A cover for the android's right hip. It is fixed to the stand, while the pelvis turns beside it, and it goes on from the side when the frame is already built.

Datum: the floor under the robot's middle; x to her right, y forward, z up.

A steel beam has its top at z 1078, with M3 threads at (128, -16) and (140, -16). Bolt heads, 10 mm in diameter and 6 mm high, stand on it at x 115 and 153, y 0 and -32. Below the beam a 35 mm leg tube is upright at (134, -16), with an M4 thread in its 6 mm back wall at z 990.

The thigh cover's upper edge passes (x, z) (76, 972), (114, 938), (152, 908) and (182, 896). The turning pelvis needs a radius of 96 at z 920, 108 at z 985 and 111 from z 1010 up.

It takes its own weight and a knock in transport. Forty a year.

The shell must slide on sideways past a tube and bolt heads, and hold firm at two heights. Printed in PA12, the fixings grow out of the 3 mm wall; at 40 a year a mould makes no sense. It is smoothed and sprayed.

At the top, an 8 mm tab lies on the beam. It is 20 mm wide, because the bolt heads leave 22 mm between them. Two M3 screws go down through it from wells in the top of the shell.

A tab alone would let the lower edge swing, so a 6 mm web at z 990 saddles the tube. Its slot is open toward the robot's middle, which lets the shell go on from outside. Paint adds up to 0.2 mm to the tube's 35 mm, and the print errs by some 0.3 mm, so in a slot of just 35 mm the shell might jam. The slot and its round end are therefore 35.6 mm wide. An M4 screw from behind bears on 4.7 mm of nylon and pulls the web to the tube.

The lower edge keeps 4 mm above the thigh cover's, which is 3 mm square to the steepest slope, and the pelvis's sweep is cut away. A raised shield, 2.5 mm high, marks the side.

The model, in CadQuery:

```python
"""Right hip shell. It is drawn as the left one, with y to the back; the mirror at the end turns y forward."""

import math
import cadquery as cq

FAR = 600


def sin(degrees):
    return math.sin(math.radians(degrees))


def cos(degrees):
    return math.cos(math.radians(degrees))


WALL = 3  # printed shells
CLEAR = {2: 2.4, 2.2: 2.6, 2.5: 2.9, 2.9: 3.4, 3: 3.4, 4: 4.5, 5: 5.5, 6: 6.6, 8: 9}  # screw: its clearance hole
SINK = {2: 4.5, 2.2: 5.2, 2.5: 5.5, 2.9: 7, 3: 6.5, 4: 8, 6: 11}  # screw: its counterbore
HIP_X = 134
HIP_Y = 16
TURN_Z = 1080  # output face of the waist turn
HIP_ROWS = [(880, 50, 198, -73, 100, 2.4), (930, 50, 199, -73, 103, 2.5), (990, 54, 194, -68, 100, 2.6), (1050, 62, 183, -58, 86, 2.8), (1095, 70, 170, -47, 68, 3), (1122, 76, 158, -40, 56, 3.2)]
HIP_PAD, HIP_PAD_RISE = [(-48, 1130), (-46, 1062), (-22, 994), (0, 962), (20, 962), (42, 994), (64, 1062), (66, 1130)], 2.5  # y, z: the raised shield on the hip's side
HIP_SEAM = [(40, 984), (76, 972), (114, 938), (152, 908), (182, 896), (260, 894)]  # x, z
WAIST_ROOM = [(0, 830), (42, 830), (72, 862), (96, 920), (108, 985), (111, 1010), (111, 1200), (0, 1200)]  # r, z: what the turning pelvis sweeps
TUBE_D = 35
HIP_SCREWS = [(HIP_X + 6, HIP_Y), (HIP_X - 6, HIP_Y)]
TAB_T = 8  # the tabs from which the hip and pelvic covers hang
HIP_STAY_Z, HIP_STAY_SEAT = 990, TUBE_D / 2 + 5  # lower down, each hip shell saddles the tube and is screwed to it
HIP_STAY_SLOT = TUBE_D + 0.6  # room for the tube's paint and the print's error


def block(x, y, z):
    """A box between three pairs of limits."""
    middle = (sum(x) / 2, sum(y) / 2, sum(z) / 2)
    return cq.Workplane("XY", origin=middle).box(x[1] - x[0], y[1] - y[0], z[1] - z[0])


def running(steps):
    """The running total of steps, from 0."""
    totals = [0]
    for step in steps:
        totals.append(totals[-1] + step)
    return totals


def through(table, at):
    """A smooth curve through the rows of table, by their first number, that never overshoots them."""
    k = min(max(sum(r[0] <= at for r in table) - 1, 0), len(table) - 2)
    rate = lambda i: [(v - u) / (table[i + 1][0] - table[i][0]) for u, v in zip(table[i], table[i + 1])]
    slope = lambda i: [2 * p * q / (p + q) if p * q > 0 else 0 for p, q in zip(rate(max(i - 1, 0)), rate(min(i, len(table) - 2)))]
    h = table[k + 1][0] - table[k][0]
    t = min(max((at - table[k][0]) / h, 0), 1)
    return [(1 + 2 * t) * (1 - t) ** 2 * a + t * (1 - t) ** 2 * h * p + t * t * (3 - 2 * t) * b + t * t * (t - 1) * h * q
            for a, b, p, q in zip(table[k], table[k + 1], slope(k), slope(k + 1))][1:]


def section(z, x0, x1, y0, y1, n, mid, count):
    """Points round a full oval at height z."""
    fine = []
    for k in range(361):
        depth = y1 - mid if cos(k) > 0 else y0 - mid
        fine.append(cq.Vector((x0 + x1) / 2 - (x1 - x0) / 2 * math.copysign(abs(sin(k)) ** (2 / n), sin(k)), mid + depth * abs(cos(k)) ** (2 / n), z))
    run = running((b - a).Length for a, b in zip(fine, fine[1:]))
    points = []
    for k in range(count):
        s = run[-1] * (k + 0.5) / count
        i = sum(r <= s for r in run) - 1
        points.append(fine[i] + (fine[i + 1] - fine[i]) * ((s - run[i]) / (run[i + 1] - run[i])))
    return points


def lofted(rings):
    wires = [cq.Wire.assembleEdges([cq.Edge.makeSpline(r, periodic=True, parameters=list(range(len(r) + 1)))]) for r in rings]
    return cq.Workplane(obj=cq.Solid.makeLoft(wires))


def hull(rows, wall=0.0, count=20, levels=18, ends=(-1, -1)):
    """A smooth solid along z through rows (z, x0, x1, y0, y1, fullness).
    With wall it is the room inside, which stops short of each end by ends."""
    rows = [(*r, (r[3] + r[4]) / 2) for r in rows]
    if wall:
        near = [(rows[max(k - 1, 0)], rows[min(k + 1, len(rows) - 1)]) for k in range(len(rows))]
        inward = lambda k, i: wall * min(math.hypot(1, (near[k][1][i] - near[k][0][i]) / (near[k][1][0] - near[k][0][0])), 2.5) * (1 if i % 2 else -1)
        rows = [(r[0], *(r[i] + inward(k, i) for i in range(1, 5)), *r[5:]) for k, r in enumerate(rows)]
        rows[0], rows[-1] = (rows[0][0] + ends[0], *rows[0][1:]), (rows[-1][0] - ends[1], *rows[-1][1:])
    steps = [math.hypot(b[0] - a[0], max(abs(v - u) for u, v in zip(a[1:5], b[1:5]))) for a, b in zip(rows, rows[1:])]
    table = [(s, *r) for s, r in zip(running(steps), rows)]
    return lofted([section(*through(table, table[-1][0] * k / (levels - 1)), count) for k in range(levels)])


def wells(seats, way, d):
    """Screw holes in a printed piece: the head bears at each seat, and the screw points along (1) or against (-1) the workplane's normal."""
    shanks = seats.circle(CLEAR[d] / 2).extrude(way * 14)
    heads = seats.circle(SINK[d] / 2).extrude(-way * 90)
    return shanks.union(heads)


def make_left_hip_shell():
    stay = (HIP_X, HIP_Y, HIP_STAY_Z)
    saddle = (
        cq.Workplane("XY", origin=stay)
        .cylinder(14, HIP_STAY_SLOT / 2)
        .union(block((HIP_X - 20, HIP_X), (HIP_Y - HIP_STAY_SLOT / 2, HIP_Y + HIP_STAY_SLOT / 2), (HIP_STAY_Z - 7, HIP_STAY_Z + 7)))
    )
    fixings = (
        block((HIP_X - 12, HIP_X + 78), (HIP_Y - 10, HIP_Y + 10), (TURN_Z - 2, TURN_Z - 2 + TAB_T))
        .union(block((HIP_X - 6, HIP_X + 78), (HIP_Y - 24, HIP_Y + 24), (HIP_STAY_Z - 3, HIP_STAY_Z + 3)))
        .union(cq.Workplane("XZ", origin=stay).circle(13 / 2).extrude(-100))
        .cut(saddle)
    )

    shield = (
        cq.Workplane("YZ", origin=(HIP_X + 8, 0, 0))
        .polyline(HIP_PAD).close()
        .extrude(250 - (HIP_X + 8))
        .edges("|X").fillet(9)
    )
    pad = hull(HIP_ROWS, -HIP_PAD_RISE, count=28, ends=(0, 1)).intersect(shield)
    room = hull(HIP_ROWS, WALL, count=28, ends=(-1, WALL)).cut(fixings)

    below_seam = (
        cq.Workplane("XZ")
        .polyline([*((x, z + 4) for x, z in HIP_SEAM), (HIP_SEAM[-1][0], -3000), (HIP_SEAM[0][0], -3000)]).close()
        .extrude(FAR, both=True)
    )
    waist = cq.Workplane("XZ").polyline(WAIST_ROOM).close().revolve(360, (0, 0, 0), (0, 1, 0))

    tab_seats = cq.Workplane("XY", origin=(0, 0, TURN_Z - 2 + TAB_T)).pushPoints(HIP_SCREWS)
    stay_seat = cq.Workplane("XZ", origin=(HIP_X, HIP_Y + HIP_STAY_SEAT, HIP_STAY_Z))

    return (
        hull(HIP_ROWS, count=28)
        .union(pad)
        .cut(room)
        .cut(below_seam)
        .cut(waist)
        .cut(wells(tab_seats, -1, 3))
        .cut(wells(stay_seat, 1, 4))
    )


piece = make_left_hip_shell()

result = piece.mirror("XZ")
```
